A robot's elbow housing is open at the rear, 50 mm behind the elbow axis, and needs a removable closure that keeps out dust and splashes and gives access to plugs. The oval rim is 94 mm wide and runs from 49 mm below the axis to 65 mm above it, with M3 threads 29 mm each side at 48 mm above and 36 mm each side at 26 mm below, and a 1.5 mm foam gasket to be squeezed to 1 mm. A 40 mm square motor, centred 17.5 mm below the axis, stands 18 mm out of the opening; as the elbow turns, the closure passes a fork whose floor is 107 mm from the axis at the middle, and 600 are needed a year.

The closure must be deep enough for the motor and still swing clear of the fork. A dome 28 mm deep does both. With a 2.5 mm wall and 1 mm feet its inside lies 26.5 mm from the housing, 8.5 mm behind the motor. Its farthest point swings about 90 mm from the axis, well inside the fork's 107 mm.

It is moulded in ABS. The sections shrink steadily from the rim to the crown, so the dome has its own draft and a two-plate tool is enough.

The four screws sit in pockets cut in from the edge, on seats 4 mm above the rim, where a driver reaches them from behind. A 5.8 mm foot under each stands 1 mm proud and stops on the housing, which fixes the foam's squeeze and spares the plastic from bending between screws.

The model, in FreeCAD:

```python
"""Elbow cap. Z points to the rear from its rim, which lies 51 mm behind the elbow axis; Y points up from the height of that axis."""

import math
import FreeCAD as App
import Part
from FreeCAD import Vector

DRAFT = math.tan(math.radians(1.1))
GASKET_GAP = 1
CLEAR = {3: 3.4, 4: 4.5, 5: 5.5, 8: 9}
HEAD = {3: (5.5, 2.5), 4: (7, 3), 5: (8.5, 4), 8: (13, 6)}      # ISO 4762: head diameter, key
CAP = [(0, 47, -49, 65, 3, 2.3), (10, 45, -48.7, 61, 3, 2.35), (19, 42, -47.5, 55, 2, 2.5), (25, 37, -44, 48, 1, 2.6), (28, 29, -37, 39, 1, 2.6)]
CAP_SCREWS = [(-29, 48), (29, 48), (-36, -26), (36, -26)]
COVER_WALL = 2.5
COVER_SEAT = 4
COVER_FOOT = {3: 5.8, 4: 7.2}                   # a foot under each screw stands on the casting and sets the gasket's squeeze


def outline(circles, z, inset=0):
    """Two arcs and their common tangents, at height z."""
    (ax, ay, ar), (bx, by, br) = circles
    a, b = Vector(ax, ay, z), Vector(bx, by, z)
    lean = (ar - br) / (b - a).Length
    along = (b - a).normalize()
    side = Vector(-along.y, along.x, 0) * math.sqrt(1 - lean ** 2)
    left, right = along * lean + side, along * lean - side
    ar, br = ar - inset, br - inset
    return Part.Wire([
        Part.Arc(a + left * ar, a - along * ar, a + right * ar).toShape(),
        Part.LineSegment(a + right * ar, b + right * br).toShape(),
        Part.Arc(b + right * br, b + along * br, b + left * br).toShape(),
        Part.LineSegment(b + left * br, a + left * ar).toShape(),
    ])


def stepped(circles, levels):
    """A solid over an outline, through levels of (height, inset)."""
    return Part.makeLoft([outline(circles, h, inset) for h, inset in levels], True, True)


def full(t, power):
    """A point of a superellipse of unit size."""
    c, s = math.cos(t), math.sin(t)
    size = (abs(c) ** power + abs(s) ** power) ** (1 / power)
    return c / size, s / size


def even(rows, count):
    """Rows at even steps, on curves that pass through the given ones and never overshoot them."""
    steps = [math.hypot(b[0] - a[0], max(abs(v - u) for u, v in zip(a[1:4], b[1:4]))) for a, b in zip(rows, rows[1:])]
    rates = [[(v - u) / h for u, v in zip(a, b)] for a, b, h in zip(rows, rows[1:], steps)]
    slopes = [rates[0], *([2 * p * q / (p + q) if p * q > 0 else 0 for p, q in zip(a, b)] for a, b in zip(rates, rates[1:])), rates[-1]]
    out = []
    for i in range(count):
        s, k = i * sum(steps) / (count - 1), 0
        while k < len(steps) - 1 and s > steps[k]:
            s, k = s - steps[k], k + 1
        t, h = s / steps[k], steps[k]
        out.append([(1 + 2 * t) * (1 - t) ** 2 * a + t * (1 - t) ** 2 * h * p + t * t * (3 - 2 * t) * b + t * t * (t - 1) * h * q
                    for a, b, p, q in zip(rows[k], rows[k + 1], slopes[k], slopes[k + 1])])
    return out


def oval(z, half, y0, y1, mid, power, wall=0):
    unit = [full(math.tau * k / 24 - math.pi / 2, power) for k in range(24)]
    points = [Vector((half - wall) * c, mid + s * ((y1 - mid if s > 0 else mid - y0) - wall), z) for c, s in unit]
    curve = Part.BSplineCurve()
    curve.interpolate(Points=points, PeriodicFlag=True, Parameters=[float(k) for k in range(25)])
    return Part.Wire([curve.toShape()])


def body(rows, wall=0):
    """A smooth solid along Z through oval rows."""
    return Part.makeLoft([oval(*row, wall) for row in even(rows, 14)], True, False, False, 8)


def ears(rim, screws, r, reach=8):
    """For each screw at a rim, an outline that runs from round the screw out through the rim."""
    shapes = []
    for x, y in screws:
        screw = Vector(x, y, 0)
        nearest = rim.distToShape(Part.Vertex(screw))[1][0][0]
        out = (nearest - screw).normalize() * reach
        shapes.append([(x, y, r), (x + out.x, y + out.y, r + 0.5)])
    return shapes


def elbow_cap_form(wall=0):
    rows = [(z - wall * z / CAP[-1][0] if z or not wall else -1, *rest) for z, *rest in CAP]
    return body(rows, wall)


def cap_rim(inset=0):
    return oval(*CAP[0], inset)


def cover_parts(form, rim, screws, d):
    """Outside with the screw pockets and feet, the room inside, and the screw holes."""
    r, high = HEAD[d][0] / 2 + 0.5, 40
    pockets = [stepped(ear, [(COVER_SEAT, 0), (high, -1)]) for ear in ears(rim, screws, r)]
    bulges = [stepped(ear, [(-2, 0), (high, -1.1)]) for ear in ears(rim, screws, r + 2)]
    feet = [Part.makeCylinder(COVER_FOOT[d] / 2, GASKET_GAP, Vector(x, y, -GASKET_GAP)) for x, y in screws]
    depth = COVER_SEAT + GASKET_GAP + 1
    holes = [Part.makeCone(CLEAR[d] / 2, CLEAR[d] / 2 + depth * DRAFT / 2, depth, Vector(x, y, -GASKET_GAP - 1)) for x, y in screws]
    return form().cut(pockets).fuse(feet), form(COVER_WALL).cut(bulges), holes


def moulded(outside, room, holes):
    return outside.cut(room).cut(holes)


def elbow_cap_parts():
    return cover_parts(elbow_cap_form, cap_rim(), CAP_SCREWS, 3)


result = moulded(*elbow_cap_parts())
Part.show(result)
```
